- Turns the blade of a grinding jar: 18,000 rpm empty, 2 N m in a jam, clockwise from above.
- Datum: the face on which the blade sits; heights along the axis.
- Blade: 1.2 mm thick, with an 8.1 mm hole that has two flats 6.3 mm apart.
- Nut: M6 x 1 left-hand, its thread from 4.7 to 11.2 mm. Its bearing cup has an 8.4 mm hole.
- Thrust washer: 8.4 x 16 mm, top face at -2.4. It takes the rotor's weight.
- Lip seal for an 8 mm shaft at about -5.5. The shaft goes in from above.
- Two bronze bushes, 8.00 mm bore, between -9.1 and -28.9; 0.02 to 0.05 mm of play wanted.
- Between the lower bush and the coupler: a steel washer, 8.1 x 16 x 1 mm, and under it a shim, 8 x 14 mm and nominally 0.5 mm thick. They leave 0.2 mm of end play.
- Coupler: M6 x 1 left-hand, its thread from -33.6 to -40.1. It needs a firm stop at -30.6, so that it can't clamp the bushes. Its mouth is a cone of 30 degrees to the axis.
- Wet food above the seal.
- 200,000 a year.

Wear at seal and bushes, with food at the top, calls for a hardenable stainless steel: 420, headed from wire. Journal and flats are hardened, and the journal is ground to 7.97 mm for 0.03 mm of play.

Torque is no problem. In a jam the journal sees 16 × 2,000 / (π × 8³) ≈ 20 MPa, and the 5.35 mm neck below it about 67 MPa.

A collar, 14 mm across and 2.4 mm thick, seats the blade and rests on the washer. Two flats, 6.2 mm apart, drive the blade. They stand 1.3 mm high, 0.1 mm above it, and the cup's 8.4 mm hole clears them, so the nut clamps the blade itself.

The journal ends in a 30 degree cone. It leads the shaft through the seal's lip without cutting it, and then stops the coupler at -30.6. Both M6 threads are rolled and left-handed, so this direction of drive tightens them.

The part in CadQuery (millimetres):

```python
"""Shaft. From below: thread, cone, journal, collar, two flats that drive the blade, thread."""

from math import radians, tan
import cadquery as cq

SHELL_T = 0.6
CONE_Z = 7
JOURNAL, RUN_PLAY, END_PLAY = 8, 0.03, 0.2
BUSH_FLANGE_T = 2
HUB_Z = -12.2
GASKET_T = 3
SQUEEZE = 0.7
CUP_T = 0.5
CAP_H = 7.9
SEAT_Z = CONE_Z - SHELL_T - (GASKET_T - SQUEEZE) - CUP_T
THRUST = (8.4, 16, 0.8)
STEEL = (8.1, 16, 1)
SHIM = (8, 14, 0.5)  # picked at assembly, 0.1 to 1 thick, to set the end play
M6, M6_PITCH, THREAD_L, RUN_OUT = 6, 1, 9, 5.35  # ISO 261, rolled on its pitch diameter
COLLAR_D, COLLAR_T, COLLAR_ROOT, KEY_AF, KEY_H = 14, 2.4, 0.3, 6.2, 1.3
LEAD = tan(radians(30))  # the journal ends in a cone: the seal's lead-in to ISO 6194, and the coupler's seat
SHAFT_R = (JOURNAL - RUN_PLAY) / 2
LEAD_L = (SHAFT_R - RUN_OUT / 2) / LEAD
BLADE_Z = SEAT_Z + CAP_H + THRUST[2] + COLLAR_T
COUPLER_Z = HUB_Z - BUSH_FLANGE_T - END_PLAY - STEEL[2] - SHIM[2]
JOURNAL_END = COUPLER_Z - BLADE_Z

r, tip, neck, top, end = SHAFT_R, M6 / 2 - 0.6, JOURNAL_END - LEAD_L, KEY_H + THREAD_L, JOURNAL_END - THREAD_L
shaft = (
    cq.Workplane("XZ")
    .polyline([
        (0, end), (tip, end), (M6 / 2, end + 0.6), (M6 / 2, neck - 0.5), (RUN_OUT / 2, neck - 0.5),
        (RUN_OUT / 2, neck), (r, JOURNAL_END), (r, -COLLAR_T), (COLLAR_D / 2, -COLLAR_T),
        (COLLAR_D / 2, 0), (JOURNAL / 2, 0), (JOURNAL / 2, KEY_H), (RUN_OUT / 2, KEY_H), (RUN_OUT / 2, KEY_H + M6_PITCH),
        (M6 / 2, KEY_H + M6_PITCH), (M6 / 2, top - 0.6), (tip, top), (0, top),
    ])
    .close()
    .revolve(360, (0, 0, 0), (0, 1, 0))
)
for z, radius in ((-COLLAR_T, COLLAR_ROOT), (JOURNAL_END, 1)):
    shaft = (
        shaft.edges("%CIRCLE")
        .edges(cq.selectors.BoxSelector((-1, -1, z - 0.01), (1, 1, z + 0.01)))
        .fillet(radius)
    )

flats = (
    cq.Workplane("XY")
    .pushPoints([(0, KEY_AF / 2 + 1), (0, -KEY_AF / 2 - 1)])
    .box(JOURNAL, 2, KEY_H, centered=(True, True, False))
)

result = shaft.cut(flats)
```
